- Upper insulator of a low-voltage bushing, 1 kV/3150 A, on an outdoor transformer. It keeps a live copper stem off the earthed cover.
- Datum: top of the cover plate, which is 6.35 thick with a 90 mm hole.
- The stem, 48.45 mm across on its plain shank, passes through on the axis.
- Below: a ring gasket on the cover, 125 outside, squeezed to 3.2.
- Above: a brass washer, 88 across, presses on a flat gasket 56 above the datum.
- Under the cover a second insulator has a recess 90 across, with its floor 34 below the datum.
- A nut on the stem clamps the whole stack.
- Test voltage 3 kV. The surface path in air should be at least 60, with part of it sheltered from rain.
- Oil inside at up to 100 °C; sun and frost outside.
- 800 a year.

Porcelain takes the heat, the weather and a lasting clamp load without creeping. Everything about this piece is round, so it is turned from an extruded blank, glazed and fired.

The bore is 50, which leaves 0.78 round the stem. The foot is 125 across to match its gasket. From there the body narrows to 104, then steps out into a shed 122 across with a flat underside. That detour brings the surface path from washer to foot to about 70, and rain drips off the shed's edge instead of running down the waist. The top slopes outward to shed water.

A neck 86 across reaches 28 below the cover's top, with 2 of room in the hole. It ends 6 above the floor of the lower recess. Any path from the hole's edge to the stem must go round the neck's end. The neck carries none of the clamp load.

CAD program (CadQuery, mm):

```python
"""LV porcelain."""

import cadquery as cq

RUBBER_SET = 3.2
LV_BORE = 50
LV_SEAT_D, LV_WAIST_D, LV_SHED_D, LV_HEAD_D, LV_SHED_Z, LV_TOP = 125, 104, 122, 88, 38, 56
LV_NECK_D = 86
LV_NECK = 28

seat, waist, shed = LV_SEAT_D / 2, LV_WAIST_D / 2, LV_SHED_D / 2
porcelain = (
    cq.Workplane("XZ")
    .moveTo(shed - 1, LV_SHED_Z + 5)
    .lineTo(LV_HEAD_D / 2 + 2, LV_TOP)
    .lineTo(LV_BORE / 2, LV_TOP)
    .lineTo(LV_BORE / 2, -LV_NECK)
    .lineTo(LV_NECK_D / 2, -LV_NECK)
    .lineTo(LV_NECK_D / 2, RUBBER_SET)
    .lineTo(seat, RUBBER_SET)
    .lineTo(seat, 8)
    .lineTo(waist, LV_SHED_Z - 5)
    .radiusArc((waist + 4, LV_SHED_Z), 4)
    .lineTo(shed - 3, LV_SHED_Z)
    .threePointArc((shed, LV_SHED_Z + 2), (shed - 1, LV_SHED_Z + 5))
    .close()
    .revolve(360, (0, 0, 0), (0, 1, 0))
)

result = porcelain
```
